Behind the front window of a small inspection robot, a 16 g board camera has to be held on the window's axis and stay there when the robot runs into walls. With that axis as datum, four pillars tapped M4 stand at 50.8 x 25.4 mm and end 15 mm behind the wall. The camera's board is 32 mm square with M2.5 holes at 28 x 28 mm, and its front face lies 8 mm behind the pillars' ends; its lens holder, 17 mm across, points forward past them. Lamps leave ±45 mm of room sideways, and floor and flange ±23 mm in height. It is dry in there, and the run is 100 a year.

Both hole patterns share one axis, so a single flat plate can join them, and one laser cut sets their places to each other. I use 1.5 mm 5052-H32, deburred and left bare, since it stays dry.

The plate is 64 x 40 mm with 4 mm corners. That leaves over 4 mm of metal outside the 4.5 mm pillar holes, and stays inside the room between lamps, floor and flange.

A 20 mm hole in the middle lets the 17 mm lens holder through with 1.5 mm all round, enough for the play in the pillar holes.

The camera's four holes are 4.2 mm, for pressed-in standoffs that set the board 8 mm behind the pillars' ends. Camera and plate can then be put together on the bench and go in as one unit. At 16 g the camera puts little load on the plate, even in a blow.

The model, in OpenSCAD:

```openscad
// Camera plate.

$fn = 96;

HULL_T = 1.5;
CLEAR_M4 = 4.5;
STANDOFF_D = 4.2;
BEZEL_SCREWS = [50.8, 25.4];
CAMERA_PLATE = [64, 40];
CAMERA_PLATE_HOLE = 20;
CAMERA_HOLES = 28;
CLAMP_R = 4;

module rounded_rectangle(size, r) {
    offset(r = r)
        square([size.x - 2 * r, size.y - 2 * r], center = true);
}

module corner_holes(spacing, d) {
    for (x = [-1, 1], y = [-1, 1])
        translate([x * spacing.x / 2, y * spacing.y / 2])
            circle(d = d);
}

linear_extrude(height = HULL_T)
    difference() {
        rounded_rectangle(CAMERA_PLATE, CLAMP_R);
        circle(d = CAMERA_PLATE_HOLE);
        corner_holes(BEZEL_SCREWS, CLEAR_M4);
        corner_holes([CAMERA_HOLES, CAMERA_HOLES], STANDOFF_D);
    }
```
